Each corner of a 1.1 t packing cell is tied to the floor by a bracket, and this is the bracket's vertical member, standing on a 12 mm steel foot. With the floor as datum, it lies against a flat face on the cell, 132 mm wide and from 240 to 390 mm high, which has M12 threads 35 mm to each side of the centreline at heights of 274 and 349 mm; a 12 mm rib stands against its other side on the centreline, up to 340 mm. At one corner the door of the electrical bay, open at 90 degrees, reaches 1 mm over the plate's side edge, from 394 mm up. The cell is levelled on its own feet first and may end up 10 mm higher or lower than drawn, the robot's shake can put 130 N sideways on one corner, people brush past the edges, and 96 are needed a year.

The bolts must find their threads wherever levelling leaves the cell, so the plate has two upright slots, 13.5 x 120 mm, one for each column of bolts. With 12 mm bolts 75 mm apart, they let the cell stand (120 − 75 − 12) / 2 = 16.5 mm higher or lower, against the 10 mm asked.

It is laser cut from 12 mm S235, which welds to the foot and the rib. It is as wide as the cell's face, 132 mm, and runs from the top of the foot to 390 mm. If 130 N acts 300 mm above the foot and the rib is ignored, the foot of the plate sees 39 N m on 132 × 12²/6 = 3,170 mm³, about 12 MPa.

With the slots 35 mm off centre, a 24 mm washer stays 17 mm clear of the rib. The cut edges get a 0.3 mm chamfer on both faces, because hands and legs meet them. That chamfer doesn't reach the 12 mm edges through the plate, which at square top corners would stay sharp at shin height, so both top corners are rounded to 15 mm. The rounding also makes room for the door: with the cell 10 mm low, the open door comes down to 384 mm, 6 mm below the plate's top, and would strike a square plate's side edge by 1 mm. The rounding takes 3 mm off the side edge at 384 mm, which leaves the door 2 mm clear.

The model, in OpenSCAD:

```openscad
// Anchor upright, drawn lying flat: y is the height above the floor, and z = 0 is the face that lies against the cell.

$fn = 96;

EDGE_BREAK = 0.3;  // on the plate's outline and slots, which a hand meets
CLEARANCE_12 = 13.5;
CLEAR = 240;
SILL_H = 150;
SILL = CLEAR + SILL_H;
ANCHOR_W = 132;
ANCHOR_T = 12;
ANCHOR_SPREAD = 35;
ANCHOR_BOLT_Z = [274, 349];
ANCHOR_SLOT = 120;
ANCHOR_ROUND = 15;  // on the top corners, which a shin meets; it also clears the bay's open door with the cell 10 low
SIDES = [-1, 1];
eps = 0.01;

module outline(inset = 0) {
    hull() {
        translate([-ANCHOR_W / 2 + inset, ANCHOR_T + inset])
            square([ANCHOR_W - 2 * inset, 1]);
        for (s = SIDES)
            translate([s * (ANCHOR_W / 2 - ANCHOR_ROUND), SILL - ANCHOR_ROUND])
                circle(ANCHOR_ROUND - inset);
    }
}

// Sheet chamfered on both faces along its outline.
module plate() {
    hull() {
        linear_extrude(ANCHOR_T) outline(EDGE_BREAK);
        translate([0, 0, EDGE_BREAK])
            linear_extrude(ANCHOR_T - 2 * EDGE_BREAK) outline();
    }
}

// Stretches a round cutter into a slot along y.
module slotted() {
    hull()
        for (s = SIDES)
            translate([0, s * (ANCHOR_SLOT - CLEARANCE_12) / 2, 0])
                children();
}

module slot_chamfer() {
    slotted()
        translate([0, 0, -eps])
            cylinder(h = EDGE_BREAK + eps,
                     r1 = CLEARANCE_12 / 2 + EDGE_BREAK + eps,
                     r2 = CLEARANCE_12 / 2);
}

module anchor_slot() {
    slotted()
        translate([0, 0, -eps])
            cylinder(h = ANCHOR_T + 2 * eps, d = CLEARANCE_12);
    slot_chamfer();
    translate([0, 0, ANCHOR_T]) mirror([0, 0, 1]) slot_chamfer();
}

module anchor_upright() {
    difference() {
        plate();
        for (s = SIDES)
            translate([s * ANCHOR_SPREAD, (ANCHOR_BOLT_Z[0] + ANCHOR_BOLT_Z[1]) / 2, 0])
                anchor_slot();
    }
}

anchor_upright();
```
